A toy robot's foot drive has two identical intermediate gears in series, each slowing the motion by 2.6. Datum: the gear's axis and its upper end face, z = 0.

- Runs loose on a fixed 2 mm steel pin, between thrust faces 5.2 mm apart.
- Driven by a 10-tooth pinion, module 0.5, 20°, profile shift +0.35, 9 mm away, whose teeth reach down to z = -2.3.
- Drives a 26-tooth wheel, same module, shift -0.35, 9 mm away on the other side. Its teeth lie between z = -4.9 and -2.5 in the slower position, -4.6 and -2.6 in the faster.
- Worst torque: 40 mN m at the road wheel, 15.4 mN m here.
- Speed: up to about 1,400 rpm, greased, in a closed case.
- Four per robot, 800,000 a year.

Acetal runs on a bare steel pin without a bush, and moulding gives both sets of teeth in one shot. The mould parts between them.

A 26-tooth wheel and a 10-tooth pinion give the 2.6 step and, at module 0.5, the 9 mm centres. The pinion is shifted out by 0.35, which thickens its roots and leaves about 1 mm of wall round the bore. The wheel is shifted in to match.

The pinion carries the load: 15.4 mN m / 2.5 mm = 6.2 N. Over 2.4 mm of engaged width, with a form factor of 0.3, that is 6.2 / (2.4 x 0.5 x 0.3) = 17 MPa, which acetal takes well.

The wheel is 2 mm wide and so lies at least 0.5 mm clear of the next wheel when both sit in the middle of their end play. The whole gear is 4.9 mm long, with 0.3 mm of end play. The 2.15 mm bore has a small lead-in at each mouth.

CAD program (build123d, mm):

```python
"""Compound gear."""

import math
from build123d import *

MODULE, SHIFT, BACKLASH, PRESSURE_ANGLE = 0.5, 0.35, 0.1, 20
PINION_TEETH = 10
SPUR_TEETH = 26
SPUR_WIDTH = 2
COMPOUND_LENGTH = 4.9
RUNNING_BORE = 2.15


def turned(profile, origin=(0, 0, 0), axis=(0, 0, 1)):
    """A solid of revolution from (radius, distance along the axis) points."""
    seat = Plane(origin, x_dir=(0.6, 0.8, 0) if abs(axis[2]) == 1 else (0, 0, -1), z_dir=axis)
    return Solid.revolve(Face(Wire.make_polygon([seat.from_local_coords((r, 0, z)) for r, z in profile])), 360, Axis(origin, axis))


def involute(angle):
    return math.tan(angle) - angle


def half_tooth(teeth, shift, r):
    """Half the angle that a tooth fills at radius r."""
    pitch, alpha = MODULE * teeth / 2, math.radians(PRESSURE_ANGLE)
    thick = MODULE * (math.pi / 2 + 2 * shift * math.tan(alpha)) - BACKLASH / 2
    return thick / 2 / pitch + involute(alpha) - involute(math.acos(min(pitch * math.cos(alpha) / r, 1)))


def gear_face(teeth, long):
    """Involute teeth, one of them on +y; pinions are shifted out and wheels in. The long option gives a pinion higher teeth, and isn't used here."""
    shift, addendum = (SHIFT, 1 if long else 0.8) if teeth == PINION_TEETH else (-SHIFT, 0.95)
    pitch = MODULE * teeth / 2
    root, tip = pitch + MODULE * (shift - 1.25), pitch + MODULE * (shift + addendum)
    base = pitch * math.cos(math.radians(PRESSURE_ANGLE))
    spot = lambda k, way, r: Vector(0, r).rotate(Axis.Z, 360 * k / teeth + way * math.degrees(half_tooth(teeth, shift, r)))
    edges = []
    for k in range(teeth):
        for way in (-1, 1):
            edges.append(Edge.make_line(spot(k, way, root), spot(k, way, base)))
            edges.append(Edge.make_three_point_arc(*[spot(k, way, r) for r in (base, (base + tip) / 2, tip)]))
        edges += [Edge.make_line(spot(k, -1, tip), spot(k, 1, tip)), Edge.make_line(spot(k, 1, root), spot(k + 1, -1, root))]
    return Face(Wire(edges))


def spur(teeth, z0, z1, long=False):
    return Solid.extrude(gear_face(teeth, long).moved(Pos(0, 0, z0)), (0, 0, z1 - z0))


def bore(d, z0, z1, lead=0.25):
    """A through bore with a lead-in at each mouth."""
    return turned([(0, z0), (d / 2 + lead, z0), (d / 2, z0 + lead), (d / 2, z1 - lead), (d / 2 + lead, z1), (0, z1)])


with BuildPart() as gear:
    add(spur(SPUR_TEETH, -SPUR_WIDTH, 0))
    add(spur(PINION_TEETH, -COMPOUND_LENGTH, -SPUR_WIDTH))
    add(bore(RUNNING_BORE, -COMPOUND_LENGTH, 0, 0.15), mode=Mode.SUBTRACT)

result = gear.part
```
